At each side of a toy's drive housing, a coupling lets a child plug in a cross-shaped shaft, 7.75 mm over arms 2.0 mm thick, and pull it out again. It is fixed for good to a 3.0 mm steel axle, knurled to 3.05 mm and grooved, which ends 16.0 mm from the housing's middle, and it also carries that axle in a 6.18 mm hole through the wall, whose outer face is at 15.2 mm. A gear on the plugged-in shaft begins at 26.4 mm; the coupling passes on 7 mN m at up to 150 rpm, should hold the shaft against its own weight and light knocks, and 60,000 are needed a year.

One piece can be journal, stop and socket. The journal is 6.0 mm across and 6.3 mm long, with about 0.2 mm of play in the wall. The shoulder lies 15.5 mm from the middle, 0.3 mm off the housing, so the axle can't bind.

The blind bore is 0.05 mm wider than the knurl and bottoms on the axle, which sets the position without a gauge. I choose clear polycarbonate because light can cure the glue through it. It would crack round a pressed axle; glue leaves no hoop stress. Some 60 mm² of glue at 3 MPa holds 180 N.

The socket end is 10 mm across and 9.6 mm long, and stops 1.3 mm short of the gear. Its foot centres the shaft's four tips. Near the mouth, two lands 0.08 mm tight spring the wall oval, so the grip is light and lasting. A 0.6 mm chamfer leads the shaft in. The mould parts at the shoulder.

The model, in CadQuery:

```python
"""Sleeve. z = 0 is the shoulder; the socket for a cross shaft opens to +z, the journal points to -z."""

from math import radians, tan
import cadquery as cq

DRAFT = 0.5
LEAN = tan(radians(DRAFT))
LEAD_IN = 0.3
HOLE = 8                                            # across the toy's other holes that the cross shaft runs in, at their narrowest
RUN_PLAY = 0.25                                     # of a cross shaft in a hole
CROSS_SPAN = HOLE - RUN_PLAY
CROSS_ARM = 2
CROSS_CORE = 3.4
SOCKET_SLOT, SOCKET_CORE = CROSS_ARM + 0.1, CROSS_CORE + 0.2
SOCKET_LEAD = 0.6                                   # chamfer all round the mouth that a shaft enters
LAND_FOOT = 0.15
LAND_RAMP = 0.5
GLUE_GAP = 0.05                                                     # on the diameter: steel is glued into PC, which cracks round a tight pin
CROSS_AXLE_D, CROSS_AXLE_L = 3, 32
KNURL_RISE = 0.05                                                   # what the axle's straight knurl adds to its diameter
SLEEVE_D, SLEEVE_L, SLEEVE_Y, SLEEVE_EDGE = 10, 9.6, 15.5, 0.2
JOURNAL_D, JOURNAL_L = 6, 6.3
SLEEVE_FLOOR, SLEEVE_FOOT, SLEEVE_EASE = 1.5, 2.6, 0.14
SLEEVE_GRIP, SLEEVE_LAND_L = 0.08, 3.5                              # two lands: their interference over a shaft's tips, and their length
AXLE_END = CROSS_AXLE_L / 2


def cross_section(span, arm, core):
    """A cross with its inner corners filled."""
    return cq.Sketch().rect(span, arm).rect(arm, span).rect(core, core, angle=45).clean()


def land_section(face, start, end):
    """Section in x and z of a land whose face lies at this x; it ramps out of the wall at both ends."""
    return cq.Workplane("XZ").polyline([
        (face, start + LAND_RAMP), (face + LAND_FOOT, start), (face + 2 * LAND_FOOT, start), (face + 2 * LAND_FOOT, end),
        (face + LAND_FOOT, end), (face, end - LAND_RAMP)]).close()


def tip_lands(start, end):
    """Two hollow lands, at the ends of one slot, that pinch a pair of a cross shaft's tips."""
    slot = cq.Workplane("XY").box(SOCKET_SLOT + 2 * LAND_FOOT, SLEEVE_D, SLEEVE_L, centered=(True, True, False))
    section = land_section((CROSS_SPAN - SLEEVE_GRIP) / 2, start, end)
    return section.revolve(360, (0, 0, 0), (0, 1, 0)).intersect(slot)


bore = (CROSS_AXLE_D + KNURL_RISE + GLUE_GAP) / 2
foot, throat, ease = SLEEVE_FLOOR + SLEEVE_FOOT, SLEEVE_L - SOCKET_LEAD, 2 * SLEEVE_FOOT * LEAN
socket = [(SLEEVE_FLOOR, 0, 0), (foot, ease, ease), (throat, SLEEVE_EASE, SLEEVE_EASE), (SLEEVE_L, 2 * SOCKET_LEAD, SOCKET_LEAD)]

sleeve = (
    cq.Workplane("XZ")
    .polyline([(0, -JOURNAL_L), (JOURNAL_D / 2 - JOURNAL_L * LEAN, -JOURNAL_L), (JOURNAL_D / 2, 0), (SLEEVE_D / 2, 0),
               (SLEEVE_D / 2 - SLEEVE_L * LEAN, SLEEVE_L), (0, SLEEVE_L)])
    .close()
    .revolve(360, (0, 0, 0), (0, 1, 0))
    .edges(cq.selectors.RadiusNthSelector(1)).fillet(LEAD_IN)
    .faces("<Z or >Z").edges().chamfer(SLEEVE_EDGE)
)

# The socket centres the shaft's four tips at its foot, and springs oval on two of them near its mouth, which is chamfered all round
sections = [
    cross_section(SLEEVE_D, SOCKET_SLOT + flanks, SOCKET_CORE + flanks)
    .circle((CROSS_SPAN + tips) / 2, mode="i")
    .clean()
    .moved(cq.Location(cq.Vector(0, 0, z)))
    for z, flanks, tips in socket
]
sleeve = sleeve.cut(cq.Workplane("XY").placeSketch(*sections).loft(ruled=True))
sleeve = sleeve.union(tip_lands(throat - SLEEVE_LAND_L, throat))

result = (
    sleeve.faces("<Z").workplane(origin=(0, 0, 0))
    .cskHole(2 * bore, 2 * (bore + LEAD_IN), 90, depth=JOURNAL_L - SLEEVE_Y + AXLE_END)
)
```
